The sweeping roller of a robot vacuum cleaner is a plastic tube inside a rubber sleeve. One end is driven. At the other end this part closes the tube and carries the roller in a ball bearing.

Distances are from the roller's middle:
- ABS tube, 10 mm outside and 7 mm inside, ending at 70 mm.
- Rubber sleeve, 13 mm outside and stretched over 10 mm, ending at 78.5 mm. It needs support to its end.
- Bearing 3 × 7 × 3 mm, from 79.9 to 82.9 mm. Its inner ring is 4.3 mm across; the outer ring stands still.
- A standard 3 × 24 mm steel dowel is available as the journal.
- 1,200 rpm, about 11 N sideways at a jam. No torque passes through this end.
- Hair and grit.
- Quantity: 100,000 a year.

A 3 mm journal in plastic would be weak and would wear, so the steel dowel does that job and I mould ABS round it. The plastic holds almost 19 mm of the dowel, which keeps it straight under the side load, and exactly 3 mm stands out to fill the bearing.

The spigot enters the tube by 9 mm. At 6.94 mm it has a slight gap for glue, and ABS bonds well to the ABS tube. A shoulder then continues, widening from 9.8 to 10 mm, up to 78.5 mm, so the sleeve is supported right to its end. A 13 mm flange covers the sleeve's edge, where hair would otherwise creep under.

The last step is a small boss, 4.2 mm across and 0.25 mm proud of the flange. It touches only the bearing's inner ring, so nothing rubs on the ring that stands still.

CAD program (build123d, mm):

```python
"""Roller idle end."""

import math
from functools import cache
from build123d import *

DRAFT = 0.6
ROLLER_HALF = 78.5
ROLLER_CORE = 13
ROLLER_TUBE = 10
TUBE_HALF = 70
ROLLER_PIN_X = 58.9


def outline(points, r=0):
    """A polygon with corners of radius r; a third number is that corner's own radius."""
    with BuildSketch() as sketch:
        Polygon(*(p[:2] for p in points), align=None)
        for p in points:
            if radius := p[2] if len(p) > 2 else r:
                fillet(sketch.vertices().sort_by_distance((p[0], p[1], 0))[0], radius)
    return sketch.face()


def post(x, y, d, z0, z1, draft=DRAFT):
    """A round boss, d across at z0, that narrows toward z1."""
    length, foot = abs(z1 - z0), Plane((x, y, z0), x_dir=(1, 0, 0), z_dir=(0, 0, z1 - z0))
    return Solid.make_cone(d / 2, d / 2 - length * tan(draft), length, foot) if draft else Solid.make_cylinder(d / 2, length, foot)


def pin(x, y, d, z0, z1):
    return post(x, y, d, z0, z1, 0)


def turned(profile, x=0, y=0, r=0):
    """A profile of (radius, z) points, revolved about the upright through x, y."""
    return Pos(x, y) * Solid.revolve(Plane.XZ * outline(profile, r), 360, Axis.Z)


def tan(degrees):
    return math.tan(math.radians(degrees))


def roller_end(flange):
    r, spigot = ROLLER_TUBE / 2, ROLLER_TUBE / 2 - 1.53
    return turned([(0, TUBE_HALF - 9), (spigot - 0.4, TUBE_HALF - 9), (spigot - 0.09, TUBE_HALF - 8.6), (spigot, TUBE_HALF), (r - 0.1, TUBE_HALF), (r, ROLLER_HALF),
                   (ROLLER_CORE / 2, ROLLER_HALF), (ROLLER_CORE / 2, ROLLER_HALF + flange), (0, ROLLER_HALF + flange)])


def roller_pin():
    return Pos(0, 0, ROLLER_PIN_X) * dowel(3, 24)


@cache
def dowel(d, length, edge=None):
    with BuildPart() as part:
        Cylinder(d / 2, length, align=(Align.CENTER, Align.CENTER, Align.MIN))
        chamfer(part.edges().filter_by(GeomType.CIRCLE), edge or d / 10)
    return part.part


with BuildPart() as part:
    add([roller_end(1.15), pin(0, 0, 4.2, ROLLER_HALF, ROLLER_HALF + 1.4)])
    add(roller_pin(), mode=Mode.SUBTRACT)

result = part.part
```
